- Encloses a belt drive on the rear of a robot's elbow, and lets a torch cable's liner through.
- Datum: the forearm's axis on the elbow's rear face. y is sideways, z up, and depth is outward. A 0.85 mm gasket lies on that face.
- Large pulley on the axis: 88 mm across with its belt. Its 79.5 mm hub reaches 33 mm out.
- Motor pulley at (21.45, −121.65): 52 mm across. The motor's shaft reaches 30 mm out.
- A motor plate behind that pulley: 76 × 100 mm, 6 mm thick, sliding 1.5 mm up and down.
- Liner on the axis: 53 mm across, turning, and ending 49 mm out. A 53 × 68 × 8 mm lip seal must run on it.
- Elbow's side wall: stands out past the rear face where y is below −33 and z below −106.
- Five M4 threads in the rear face, 8 mm deep, at (21.45, −183.5), (70, −85), (50, 48), (−50, 48) and (−52, −47).
- Spatter, dust and knocks; IP54.
- 300 a year.

The shape is a deep tray with a true seat for a seal. Folded sheet would need welding and then machining. One A356 sand casting gives both, and 300 a year pays for a pattern.

The outline wraps the two pulleys and the motor plate, and bends in to pass the elbow's side wall by nearly 5 mm. Walls are 4 mm, and the sides taper 1 mm over about 29 mm so that the pattern draws. The inner floor lies 32 mm out, 2 mm clear of the motor's shaft.

The large pulley's hub reaches further than that, so the floor rises round the axis into a boss. The boss holds the seal from 37 to 45 mm out, in a 68 mm seat with a 2 mm lip behind it. The liner passes through a 55 mm hole.

The motor plate needs a milled pocket. Slid right down, it would be 0.2 mm off the raw bottom wall, and a sand casting can be 1 mm out. The pocket is cut from the joint side: 78 × 105 mm with 10 mm corners, centred on the motor pulley and 7 mm deep. That gives 1 mm all round at full slide, and leaves 3.2 mm of wall.

Five ears, 6 mm thick, take M4 screws outside the wall, so no screw hole opens into the belt room. Joint face, pocket, seal seat and holes are milled in one set-up, which keeps the seal square to the joint.

The model, in CadQuery:

```python
"""J4 cover.

The origin is on the elbow's own joint, J3. The elbow's rear face is at x = 176, and outward is -x; the forearm's axis is at y = 0, z = 215.
"""

import math
import cadquery as cq

J4_RISE = 215  # J3 up to the forearm's axis
STOCK = 2.5  # on cast faces that are machined
LEAD_IN = 0.5
CLEARANCE = {3: 3.4, 4: 4.5, 5: 5.5, 6: 6.6, 8: 9, 10: 11, 12: 13.5}
GASKET_SQUEEZED = 0.85


def polar(radius, angle):
    return radius * math.cos(math.radians(angle)), radius * math.sin(math.radians(angle))


DRUM_REAR = 176
BELT_PITCH = 5


def belt_centres(wheel, pulley, belt):
    """The centre distance of a belt stage: teeth of the wheel, of the motor's pulley and of the belt."""
    r1, r2 = [teeth * BELT_PITCH / math.tau for teeth in (wheel, pulley)]
    free = belt * BELT_PITCH - math.pi * (r1 + r2)
    return (free + math.sqrt(free ** 2 - 8 * (r1 - r2) ** 2)) / 4


J4_CENTRES = belt_centres(54, 30, 92)
J4_MOTOR_ANGLE = -80
J4_MOTOR_Y, J4_MOTOR_Z = polar(J4_CENTRES, J4_MOTOR_ANGLE)[0], J4_RISE + polar(J4_CENTRES, J4_MOTOR_ANGLE)[1]
J4_COVER = [(J4_MOTOR_Y - 31, J4_MOTOR_Z - 42, 14), (J4_MOTOR_Y + 31, J4_MOTOR_Z - 42, 14), (0, J4_RISE, 63), (-95, 118, -66)]
J4_COVER_X, J4_COVER_SCREWS = 140, [(J4_MOTOR_Y, 31.5), (70, 130), (50, 263), (-50, 263), (-52, 168)]
J4_JOINT_X, J4_SEAL_X = DRUM_REAR - GASKET_SQUEEZED, J4_COVER_X - 9
LINER_D = 53
LINER_SEAL = (53, 68, 8)


def loop(x, circles, inset=0):
    """The wire at x of a string drawn counter-clockwise round circles (y, z, radius); a negative radius is a hollow."""
    rings = [(u, v, r - inset) for u, v, r in circles]
    normals = []
    for (u1, v1, r1), (u2, v2, r2) in zip(rings, rings[1:] + rings[:1]):
        du, dv = u2 - u1, v2 - v1
        normals.append(math.atan2(dv, du) - math.acos((r1 - r2) / math.hypot(du, dv)))
    wire = cq.Workplane("YZ", origin=(x, 0, 0))
    for k, (u, v, r) in enumerate(rings):
        sweep = (normals[k] - normals[k - 1]) % math.tau - (math.tau if r < 0 else 0)
        start, middle, end = [
            (u + r * math.cos(normals[k] - sweep * part), v + r * math.sin(normals[k] - sweep * part))
            for part in (1, 0.5, 0)
        ]
        wire = wire.lineTo(*start) if k else wire.moveTo(*start)
        wire = wire.threePointArc(middle, end)
    return wire.close().val()


def slab(*levels):
    """Lofts straight through levels (x, inset) of the cover's outline."""
    return cq.Workplane(obj=cq.Solid.makeLoft([loop(x, J4_COVER, inset) for x, inset in levels], True))


def cone(x1, r1, x2, r2, at):
    return cq.Solid.makeCone(r1, r2, x2 - x1, cq.Vector(x1, *at), cq.Vector(1, 0, 0))


J4_COVER_WALL, J4_EAR, J4_EAR_R = 4, 6, 9
J4_BOSS_X, J4_BOSS_R = (J4_SEAL_X - 2, J4_SEAL_X + LINER_SEAL[2]), LINER_SEAL[1] / 2 + 4  # round the seal that keeps dust from the belt

outer = slab((J4_COVER_X, 8), (J4_COVER_X + 9, 1), (J4_JOINT_X + STOCK, 0))
outer = outer.union(cone(J4_BOSS_X[0], J4_BOSS_R - 1, J4_COVER_X, J4_BOSS_R + 15, (0, J4_RISE)))
for point in J4_COVER_SCREWS:
    outer = outer.union(cone(J4_JOINT_X - J4_EAR, J4_EAR_R - 0.5, J4_JOINT_X + STOCK, J4_EAR_R, point))

room = slab((J4_COVER_X + J4_COVER_WALL, 10), (J4_COVER_X + 10.5, 5), (J4_JOINT_X + STOCK + 1, J4_COVER_WALL))
room = room.union(
    cone(J4_BOSS_X[1], J4_BOSS_R + 5, J4_COVER_X + J4_COVER_WALL + 1, J4_BOSS_R + 15.5, (0, J4_RISE))
)  # for the pulley's hub

joint_face = cq.Workplane("YZ", origin=(J4_JOINT_X, 6, 152)).rect(150, 270).extrude(2 * STOCK)

# room for the motor plate
motor_room = (
    cq.Workplane("YZ", origin=(J4_JOINT_X, J4_MOTOR_Y, J4_MOTOR_Z))
    .rect(78, 105)  # 1 clear of the plate at full slide
    .extrude(-7)
    .edges("|X")
    .fillet(10)
)

screws = (
    cq.Workplane("YZ", origin=(J4_JOINT_X, 0, 0))
    .pushPoints(J4_COVER_SCREWS)
    .circle(CLEARANCE[4] / 2)
    .extrude(-J4_EAR - 0.5)
)

# liner hole and seal seat
liner_r, seal_r = LINER_D / 2 + 1, LINER_SEAL[1] / 2
seal_bore = (
    cq.Workplane("XY", origin=(0, 0, J4_RISE))
    .polyline([
        (J4_BOSS_X[0] - 0.5, 0),
        (J4_BOSS_X[0] - 0.5, liner_r),
        (J4_SEAL_X, liner_r),
        (J4_SEAL_X, seal_r),
        (J4_BOSS_X[1] - LEAD_IN, seal_r),
        (J4_BOSS_X[1] + 0.2, seal_r + LEAD_IN + 0.2),
        (J4_BOSS_X[1] + 0.2, 0),
    ])
    .close()
    .revolve(360, (0, 0, 0), (1, 0, 0))
)

result = outer.cut(room).cut(joint_face).cut(motor_room).cut(screws).cut(seal_bore)
```
